Each end of a servo motor's rotor needs a plate that keeps the ferrite magnets from creeping along the shaft and gives metal to remove when the rotor is balanced.

Take the end of the magnets as zero. The plate stands there against the shoulder of the Ø48 hub, on a ground steel seat of Ø30.05. The magnets' outside is Ø64.4, and a glass-fibre band is wound over them and on over part of the plate, then cured with epoxy. The next part on the shaft begins at 7. The rotor turns at up to 2,000 rpm and reaches 100 °C. The plate must not lead the magnets' field round their ends. It carries no torque. 8,000 a year.

The field rules out plain steel, which would short the magnets at their ends. Aluminium 6061-T6 is non-magnetic, light and easy to drill for balancing. A plain ring like this is quickest turned from bar, parted off and faced.

The bore is Ø30, a press fit of 0.05 on the seat. Aluminium grows faster than steel, and 80 K of warming takes away about 30 x 12e-6 x 80 = 0.03 mm, so some grip remains when hot. The glued band holds the plate as well.

The outside is Ø64.34, just under the magnets, so the band runs on over it without a step up. At 5 thick the plate gives the band somewhere to end and the balancing drill some depth, and it stays 2 mm clear of the next part. All edges have a 0.5 chamfer, which helps the plate onto its seat.

The part in CadQuery (millimetres):

```python
"""End plate."""

import cadquery as cq

MAGNET_D = 64.4
GLUE_GAP = 0.06  # on the diameter
END_PLATE_D = MAGNET_D - GLUE_GAP
END_PLATE_T = 5
END_PLATE_BORE = 30

END_PLATE_EDGE = 0.5

plate = (
    cq.Workplane("XY")
    .circle(END_PLATE_D / 2)
    .circle(END_PLATE_BORE / 2)
    .extrude(END_PLATE_T)
    .faces("<Z or >Z")
    .edges()
    .chamfer(END_PLATE_EDGE)
)

result = plate
```
